Design the shell over the back of a right prosthetic hand, protecting its circuit board and finger motors. The origin is the wrist's centre at the hand's base, with x to the fingers, y to the index side and z out of the back, in mm. The knuckle pivots are at (87, 30, 8), (90, 10, 12.5), (87, -10, 12.5) and (83, -30, 8); the fingers turn 90° there on ears of 4.8 radius. In the same order they fan by 3.5°, 1°, -1.5° and -6° about z. Behind each pivot stands a fixed knuckle block, 17 wide, from 6.5 to 21 back along the finger's line and up to 1.5 above the pivot. The index finger's drive gear, 11.6 across and 2.5 wide, turns about that finger's line at (23.6, 26.1, -4), close to the shell's side. M2 threads for fixing it open at (74.4, 15.5, 14) and (71.4, -15.4, 14). The board's top is at z = 16.5, and its push switch at x = 43 is worked by an oval rubber pad, 24 x 15. A wrist cuff, 1.8 thick, meets the shell in a plane through x = 15, slanted 14°. A palm shell meets it at z = -4, rising to 3 at the knuckles. A glove goes over everything, so the hand stays within 90 wide; 300 a year.

A doubly curved shell at 300 a year suits sintered nylon: PA12, with a 1.8 mm wall and no tool to pay for.

Two screws near the knuckles hold the front. The rear needs none, because a lip 2.5 mm long and 1.2 mm thick slides under the cuff. Each screw stands in a post 6.8 mm across, resting on the knuckle. Its head is sunk in a 4.2 mm bore, so nothing catches the glove.

The front follows the arc of the knuckles with a 2.5 mm wall. Round each pivot I cut a cylinder of 5.5 mm radius, which leaves the turning ears 0.7 mm. The index and little fingers' blocks leave no room for a full wall beside them, so the shell's side is cut away there, up to 0.3 mm above the blocks, and only the glove covers them. The index finger's gear gets 0.6 mm of room, which thins the wall beside it to about 1 mm.

The oval pad lies in a recess 0.3 mm larger all round, backed by an added boss, with a 10 mm hole for its stem to reach the switch. Along the palm shell a 0.3 mm gap is left between the two edges. The front edge has a raised bead of 0.5 mm, and a shallow sunken strip follows the joint where it rises.

The model, in FreeCAD:

```python
"""Back cover."""

import math
import FreeCAD as App
import Part
from FreeCAD import Vector

X = Vector(1, 0, 0)
Y = Vector(0, 1, 0)
Z = Vector(0, 0, 1)
RUN = 0.04

FINGERS = {"index": (87, 30, 8, 3.5, 22), "middle": (90, 10, 12.5, 1, 28), "ring": (87, -10, 12.5, -1.5, 22), "little": (83, -30, 8, -6, 17)}
FORK = 8.4
LUG_R = 4.2
EAR_R = 4.8
BLOCK_W = 17
BLOCK_NOSE = -6.5
BLOCK_BACK = -21
BLOCK_TOP = 1.5
ROD_Z = -12
ACTUATOR_BACK = -58
SPUR_M = 0.4
GEAR_Z = 27
SPUR_W = 2.5
GEAR_BORE = 2.5
THRUST_BEARING = (5, 10, 4)
SHIM = (8, THRUST_BEARING[0], 0.3)
GEAR_HUB_L = 3.8
THRUST_X = ACTUATOR_BACK - THRUST_BEARING[2]
SPUR_X = THRUST_X - SHIM[2] - SPUR_W
FINGER_GEAR = [(SPUR_M * (GEAR_Z + 2), 0, SPUR_W), (THRUST_BEARING[0] - RUN, SPUR_W, SPUR_W + GEAR_HUB_L)], [(GEAR_BORE, 0, SPUR_W + GEAR_HUB_L)]
KNUCKLE_FEET = [(-19, y) for y in (5.8, -5.8)]
COVER_SEATS = [(-15.5, y) for _, y in KNUCKLE_FEET]
HAND_ROWS = [(2.5, -25, 25, -25, 25, 2, 0), (10, -28, 28, -24, 24.7, (2.05, 2.2), 0), (20, -33, 33, -22, 24.3, (2.2, 2.7), 0), (32, -37, 37.8, -19.5, 24, (2.35, 3.6), 0),
             (48, -39.5, 40, -17.5, 23.7, (2.45, 4.6), 0), (66, -40, 40, -17, 23, (2.5, 5), 0), (78, -40, 40, -17, 21.8, (2.6, 5), 0), (88, -39.5, 39.5, -17, 19, (2.6, 5), 0)]
COVER_WALL, LIP, LIP_WALL, SEAM = 1.8, 2.5, 1.2, 0.3
CUFF_X, CUFF_SLANT = 15, 14
COVER_FRONT = [(78, 44), (81, 30), (83.5, 10), (81.5, -10), (77, -30), (73, -44)]
COVER_SPLIT = [(0, -4), (42, -4), (66, 3), (95, 3)]
EAR_ROOM = 0.7  # the back cover's front wall is relieved round each finger's ears
BEAD_W, BEAD_H, REBATE_W, REBATE_T = 2, 0.5, 3, 0.6  # the back cover's raised front edge, and the sunken strip over the split
BEAD_GROOVE = 0.8
SWITCH_X = 43
SWITCH_OVAL = (12, 7.5)
SWITCH_Z = 22.6
COVER_SCREW_Z = 19
CHASSIS_Z = (-12, -3.5)

KNUCKLES = [App.Placement(Vector(x, y, z), App.Rotation(Z, fan)) for x, y, z, fan, _ in FINGERS.values()]
COVER_SCREWS = [KNUCKLES[1].multVec(Vector(*COVER_SEATS[0], BLOCK_TOP)), KNUCKLES[2].multVec(Vector(*COVER_SEATS[1], BLOCK_TOP))]
CUFF_SEAM = App.Placement(Vector(CUFF_X, 0, 0), App.Rotation(Y, CUFF_SLANT))


def spline_poles(points, start, end):
    """Poles of the cubic spline through points at parameters 0, 1, 2..., with the given end derivatives."""
    last = len(points) - 1
    factors, slopes = [0.0], [start]
    for k in range(1, last):
        factors.append(1 / (4 - factors[-1]))
        slopes.append(((points[k + 1] - points[k - 1]) * 3 - slopes[-1]) * factors[-1])
    slopes.append(end)
    for k in range(last - 1, 0, -1):
        slopes[k] = slopes[k] - slopes[k + 1] * factors[k]
    inner = [points[k] * 2 - points[k + 1] + (slopes[k] * 2 + slopes[k + 1]) * (1 / 3) for k in range(1, last)]
    return [points[0], points[0] + start * (1 / 3), *inner, points[-1] - end * (1 / 3), points[-1]]


def outline(x, y0, y1, z0, z1, n, mid):
    """The outline across X at x: y0 to y1 wide at height mid, z0 to z1 high. n: 2 an ellipse, 3 full, 6 nearly square; (above, below) if they differ."""
    y, half, edges = (y0 + y1) / 2, (y1 - y0) / 2, []
    for high, power in zip((z1 - mid, z0 - mid), n if isinstance(n, tuple) else (n, n)):
        turns = [k * math.pi / 400 for k in range(401)]
        rise = [abs(math.sin(t)) ** (2 / power) if 0 < k < 400 else 0 for k, t in enumerate(turns)]
        fine = [Vector(x, y + half * math.copysign(abs(math.cos(t)) ** (2 / power), math.cos(t)), mid + high * r) for t, r in zip(turns, rise)]
        run = [0.0]
        for a, b in zip(fine, fine[1:]):
            run.append(run[-1] + (b - a).Length)
        points = [fine[0]]
        for k in range(1, 12):
            s = run[-1] * k / 12
            i = sum(v <= s for v in run) - 1
            points.append(fine[i] + (fine[i + 1] - fine[i]) * ((s - run[i]) / (run[i + 1] - run[i])))
        points.append(fine[-1])
        way = Vector(0, 0, math.copysign(run[-1] / 12, high))
        poles = spline_poles(points, way, way * -1)
        if edges:
            poles.reverse()  # the lower half runs back to the start
        curve = Part.BSplineCurve()
        curve.buildFromPolesMultsKnots(poles, [4] + [1] * 11 + [4], [float(k) for k in range(13)], False, 3)
        edges.append(curve.toShape())
    return Part.Wire(edges)


def even(rows):
    """Rows at even steps, on curves that pass through the given ones and never overshoot them: a loft through uneven sections bulges."""
    flat = [(*r[:5], *(r[5] if isinstance(r[5], tuple) else (r[5], r[5])), r[6]) for r in rows]
    steps = [math.hypot(b[0] - a[0], max(abs(v - u) for u, v in zip(a[1:5], b[1:5]))) for a, b in zip(flat, flat[1:])]
    rates = [[(v - u) / h for u, v in zip(a, b)] for a, b, h in zip(flat, flat[1:], steps)]
    slopes = [rates[0], *([2 * p * q / (p + q) if p * q > 0 else 0 for p, q in zip(a, b)] for a, b in zip(rates, rates[1:])), rates[-1]]
    out, count = [], min(max(round(sum(steps) / 15), 20), 40)
    for i in range(count):
        s, k = i * sum(steps) / (count - 1), 0
        while k < len(steps) - 1 and s > steps[k]:
            s, k = s - steps[k], k + 1
        t, h = s / steps[k], steps[k]
        r = [(1 + 2 * t) * (1 - t) ** 2 * a + t * (1 - t) ** 2 * h * p + t * t * (3 - 2 * t) * b + t * t * (t - 1) * h * q for a, b, p, q in zip(flat[k], flat[k + 1], slopes[k], slopes[k + 1])]
        out.append((*r[:5], (r[5], r[6]), r[7]))
    return out


def body(rows, wall=0.0):
    """A smooth solid along X through rows (x, y0, y1, z0, z1, n, mid). With wall: the room inside, which runs past an open end."""
    if wall:
        near = [(rows[max(k - 1, 0)], rows[min(k + 1, len(rows) - 1)]) for k in range(len(rows))]
        rows = [(r[0], *(r[i] + wall * math.hypot(1, (b[i] - a[i]) / (b[0] - a[0])) * (1 if i % 2 else -1) for i in range(1, 5)), *r[5:]) for r, (a, b) in zip(rows, near)]
        rows = [(rows[0][0] - 1, *rows[0][1:]), *rows[1:-1], (rows[-1][0] + 1, *rows[-1][1:])]
    return Part.makeLoft([outline(*r) for r in even(rows)], True, False, False, 8)


def block(xs, ys, zs):
    """A box between limits; a single number is a width about the middle."""
    spans = [sorted(s) if isinstance(s, tuple) else (-s / 2, s / 2) for s in (xs, ys, zs)]
    return Part.makeBox(*(b - a for a, b in spans), Vector(*(a for a, _ in spans)))


def placed(shape, place):
    return shape.transformed(place.toMatrix())


def slab(points):
    """A polygon of (x, z) points, extruded right across the hand."""
    corners = [Vector(x, -50, z) for x, z in [*points, points[0]]]
    return Part.Face(Part.makePolygon(corners)).extrude(Vector(0, 100, 0))


def oval(a, b, z, height):
    """An upright elliptic cylinder at the switch."""
    edge = Part.Ellipse(Vector(SWITCH_X, 0, z), a, b).toShape()
    return Part.Face(Part.Wire([edge])).extrude(Vector(0, 0, height))


def index_gear_room(gap):
    room = Part.makeCylinder(FINGER_GEAR[0][0][0] / 2 + gap, SPUR_W + 2 * gap, Vector(SPUR_X - gap, 0, ROD_Z), X)
    return placed(room, KNUCKLES[0])


def hand_skin(wall=0.0):
    return body(HAND_ROWS, wall)


def behind_knuckles(setback):
    """The hand in plan, up to the arc of the knuckles."""
    front = [Vector(x - setback, y, -30) for x, y in COVER_FRONT]
    arc = Part.BSplineCurve()
    arc.interpolate(front)
    sides = Part.makePolygon([front[-1], Vector(-5, front[-1].y, -30), Vector(-5, front[0].y, -30), front[0]])
    return Part.Face(Part.Wire([arc.toShape(), *sides.Edges])).extrude(Vector(0, 0, 60))


def cover_shell():
    """The skin above the covers' split, hollow, with a lip that goes under the cuff."""
    # the skin stands BEAD_H higher along its front edge
    shell = hand_skin(-BEAD_H).common(behind_knuckles(0))
    shell = shell.cut(behind_knuckles(BEAD_W).cut(hand_skin()))
    shell = shell.cut(placed(block((-40, -LIP), 120, 120), CUFF_SEAM))
    shell = shell.cut(placed(block((-10, 0), 120, 120), CUFF_SEAM).cut(hand_skin(COVER_WALL + 0.2)))
    shell = shell.cut(hand_skin(COVER_WALL + 0.2 + LIP_WALL).common(placed(block((-5, 5), 120, 120), CUFF_SEAM)))
    room = hand_skin(COVER_WALL).common(behind_knuckles(COVER_WALL + 0.7))
    shell = shell.cut(room.cut(placed(block((-40, 2), 120, 120), CUFF_SEAM)))
    shell = shell.cut(slab([*[(x, z + SEAM / 2) for x, z in COVER_SPLIT], (95, -40), (0, -40)]))
    for k, place in enumerate(KNUCKLES):
        across, floor = (-20 if k == 3 else -10.8, 20 if k == 0 else 10.8), CHASSIS_Z[0] - SEAM - place.Base.z
        shell = shell.cut(placed(block((BLOCK_BACK - SEAM, 20), across, (floor, BLOCK_TOP + SEAM)), place))
        shell = shell.cut(placed(block((BLOCK_NOSE - 0.5, 20), FORK, (0, LUG_R)), place))
    return shell.cut(index_gear_room(0.6))


cover = cover_shell()

strip = slab([*[(x, z - 1) for x, z in COVER_SPLIT[1:3]], *[(x, z + REBATE_W) for x, z in COVER_SPLIT[2:0:-1]]])
groove = behind_knuckles(BEAD_W - 0.1).cut(behind_knuckles(BEAD_W + BEAD_GROOVE))
cover = cover.cut(strip.fuse(groove).cut(hand_skin(REBATE_T)))

ear_w = BLOCK_W + 2 * EAR_ROOM
for place in KNUCKLES:
    cover = cover.cut(placed(Part.makeCylinder(EAR_R + EAR_ROOM, ear_w, Vector(0, -ear_w / 2, 0), Y), place))

for seat in COVER_SCREWS:
    cover = cover.fuse(Part.makeCylinder(3.4, 12, seat).common(hand_skin(COVER_WALL / 2)))
    cover = cover.cut(Part.makeCylinder(2.4 / 2, 12, seat))
    cover = cover.cut(Part.makeCylinder(4.2 / 2, 6, Vector(seat.x, seat.y, COVER_SCREW_Z)))

cover = cover.fuse(oval(SWITCH_OVAL[0] + 1.5, SWITCH_OVAL[1] + 1.5, SWITCH_Z - 1.2, 1.2))
cover = cover.cut(oval(SWITCH_OVAL[0] + SEAM, SWITCH_OVAL[1] + SEAM, SWITCH_Z, 3))
cover = cover.cut(Part.makeCylinder(5, 6, Vector(SWITCH_X, 0, SWITCH_Z - 3)))

result = cover.removeSplitter()
Part.show(result)
```
